- Turns the last axis of a robot: runs from a motor coupling through a hollow tube, itself turning, to a gear in the wrist.
- Datum: outer face of the wrist-end bearing; distances run back from it, mm.
- Wrist-end bearing, 8 × 16 × 5: 0 to 5. It fixes the shaft lengthwise.
- Gear with 8 mm clamp hub: 26 to 40.5. It must be clamped lengthwise together with that bearing; a spacer and a shim fill the gap.
- Lip seal for an 8 shaft: 73.5 to 76.5.
- Bearings 8 × 12 × 3.5 in the tube, starting at 77, 218 and 579.5. The tube's bore is 11.7.
- Coupling with 8 mm clamp hub: 735 to 745.
- Up to 2.4 N m and 6,130 rpm.
- Grease at the gear, dry behind the seal.
- 400 a year.

Every neighbour fits an 8 mm shaft, so I keep one diameter from end to end. C45 bar is ground to 7.98 mm all along, and the bearings slide on from the ends. The seal's track is hardened first.

The longest span between bearings is 361.5 mm. An 8 mm steel shaft on that span whirls at about 7,460 rpm, a fifth above the working speed.

The shaft is 744.5 mm long and ends 0.5 mm short of the bearing's outer face. An M4 screw in its end can therefore press on the bearing's inner ring, through a washer 10 mm across, as the screw's head is narrower than the bore. The thread is 10 mm deep. At the other end of the stack, behind the gear, a circlip groove 0.9 mm wide takes the clamping force. Its wall is only 0.19 mm high, so the screw is set with threadlocker and just 0.5 N m. That clamps with about 625 N and puts some 134 MPa on the wall; the 3 N m usual for M4 would put about 800 MPa on it and crush it.

The groove is 7.6 mm across at its floor and is the weakest section that carries torque. There 2.4 N m gives 28 MPa of shear, which C45 carries easily.

CAD program (build123d, mm):

```python
"""Inner shaft. z runs toward the wrist; the outer face of the wrist-end bearing, the brief's datum, is at z = 547."""

from itertools import accumulate
from typing import NamedTuple
from build123d import *

X, Y, Z, ORIGIN = Vector(1, 0, 0), Vector(0, 1, 0), Vector(0, 0, 1), Vector(0, 0, 0)


class Holes(NamedTuple):
    """Like holes. out points out of the metal; kind is drill, tap, tap through, ream, sink (flat floor), bore, groove (in a bore) or notch (a 90 degree cone)."""
    mouths: list
    out: Vector
    d: float
    depth: float
    kind: str = "drill"
    lead: float = 0  # lead-in chamfer
    cored: float = 0  # diameter that is open before machining


class Recess(NamedTuple):
    """A milled face, pocket or window: all that stands on the outline, from the floor up to the height, is cut away."""
    floor: Plane
    outline: Sketch
    height: float


class Round(NamedTuple):
    """A turned shape: steps of (diameter, from, to) outside and inside, and the chamfer of its edges."""
    outside: list
    inside: list = []
    edge: float = 0.5


class Motor(NamedTuple):
    square: float
    length: float
    flange: float
    pilot: float
    pcd: float
    screw: int
    shaft: float
    shaft_length: float


class Shaft(NamedTuple):
    d: float
    bore: float
    start: float
    end: float
    seats: tuple = ((), ())  # the steps in each end of a tube, from its mouth inward: diameter and length


class Circlip(NamedTuple):
    groove: float
    slot: float  # the groove's width
    thick: float
    wide: float  # from the groove's floor across the ring: outward on a shaft, negative in a bore
    lug: float
    hole: float


def facing(at, out, across=None):
    """The plane through a point that looks along out."""
    return Plane(origin=at, x_dir=across or (Y if abs(out.X) > 0.999 else X - out * out.X), z_dir=out)


FOREARM_LENGTH = 620
PITCH = {3: 0.5, 4: 0.7, 5: 0.8, 6: 1.0, 8: 1.25, 10: 1.5, 12: 1.75, 16: 2.0}
TAP_DRILL = {3: 2.5, 4: 3.3, 5: 4.2, 6: 5.0, 8: 6.8, 10: 8.5, 12: 10.2}
CIRCLIPS = {8: Circlip(7.6, 0.9, 0.8, 1.5, 3.2, 1.2), 16: Circlip(16.8, 1.1, 1, -1.6, -2.1, 1.3), 42: Circlip(44.5, 1.85, 1.75, -4.1, -5.9, 2.5)}  # DIN 471, inverted bore ring, DIN 472
WRIST_MOTOR = Motor(62, 140, 8, 50, 70, 5, 8, 30)
ARM_REAR = -180
INNER_D = 8
SHAFT_PLAY = 0.02
GEAR_END = 26
A6_APEX = -87.5
PLATE_THICK, SPACER_LENGTH = 12, 46
MOTOR_FACE_X = ARM_REAR - PLATE_THICK
COUPLING_GAP = 10
COUPLING_X = MOTOR_FACE_X - SPACER_LENGTH + WRIST_MOTOR.shaft_length + COUPLING_GAP / 2
FRONT_BEARING_X, END_GAP = -73, 0.5  # the outer face of the inner shaft's fixed bearing; the shaft ends short of it
INNER_SHAFT = Shaft(INNER_D, 0, COUPLING_X + COUPLING_GAP / 2, FOREARM_LENGTH + FRONT_BEARING_X - END_GAP)
INNER_SHAFT_TAP = Holes([Z * INNER_SHAFT.end], Z, 4, 10, "tap")
GEAR_CIRCLIP_Z = FOREARM_LENGTH + A6_APEX - GEAR_END - CIRCLIPS[INNER_D].thick


def shaft_shape(shaft):
    rear, front = shaft.seats
    steps = [*rear, (shaft.bore, shaft.end - shaft.start - sum(length for _, length in (*rear, *front))), *front[::-1]]
    ends = list(accumulate((length for _, length in steps), initial=shaft.start))
    return Round([(shaft.d - SHAFT_PLAY, shaft.start, shaft.end)], [(d, a, b) for (d, _), a, b in zip(steps, ends, ends[1:]) if d], 0.25)


def revolved(profile, at=ORIGIN, axis=Z):
    """A solid of revolution from points (radius, height)."""
    plane = facing(at, axis)
    return Solid.revolve(Face(Wire.make_polygon([plane.from_local_coords((r, 0, h)) for r, h in profile])), 360, Axis(at, axis))


def lathe_profile(shape):
    """The half section of a turned shape as (radius, z), with its outer corners chamfered."""
    inside = shape.inside or [(0, shape.outside[0][1], shape.outside[-1][2])]
    points = [Vector(d / 2, z) for d, a, b in shape.outside for z in (a, b)] + [Vector(d / 2, z) for d, a, b in inside[::-1] for z in (b, a)]
    profile = []
    for before, here, after in zip(points[-1:] + points, points, points[1:] + points[:1]):
        back, on = before - here, after - here
        broken = here.X > 0 and on.cross(back).Z > 0 and min(back.length, on.length) > 1.5 * shape.edge > 0
        profile += [here + back.normalized() * shape.edge, here + on.normalized() * shape.edge] if broken else [here]
    return [(p.X, p.Y) for p in profile]


def turned(shape):
    return revolved(lathe_profile(shape))


def hole_profile(holes):
    """A hole's half section; blind threads and reamed holes are drilled deeper than they are finished."""
    r, lead = holes.d / 2, holes.lead
    over = 0 if holes.kind in ("sink", "bore", "groove") else 0.4
    if holes.kind == "notch":
        return [(0, over), (r + over, over), (0, -r)]
    profile = [(0, over), *([(r + lead + over, over), (r, -lead)] if lead else [(r, over)]), (r, -holes.depth)]
    if holes.kind in ("tap", "ream"):
        core, more = (TAP_DRILL[holes.d] / 2, 2 * PITCH[holes.d]) if holes.kind == "tap" else (r - 0.1, 1)
        profile += [(core, -holes.depth), (core, -holes.depth - more)]
    return profile + [(0, profile[-1][1])]


def machine(cuts):
    """Cuts holes and recesses out of the part that is being built."""
    for cut in cuts:
        if isinstance(cut, Recess):
            add([Solid.extrude(cut.floor * face, cut.floor.z_dir * cut.height) for face in cut.outline.faces()], mode=Mode.SUBTRACT, clean=False)
        else:
            add([revolved(hole_profile(cut), mouth, cut.out) for mouth in cut.mouths], mode=Mode.SUBTRACT, clean=False)


def turned_part(shape, cuts=()):
    with BuildPart() as part:
        add(turned(shape))
        machine(cuts)
    return part.part


def make_shaft(shaft, *cuts):
    return turned_part(shaft_shape(shaft), cuts)


clip = CIRCLIPS[INNER_D]

result = make_shaft(INNER_SHAFT, INNER_SHAFT_TAP, Recess(Plane.XY.offset(GEAR_CIRCLIP_Z), Circle(INNER_D) - Circle(clip.groove / 2), clip.slot))
```
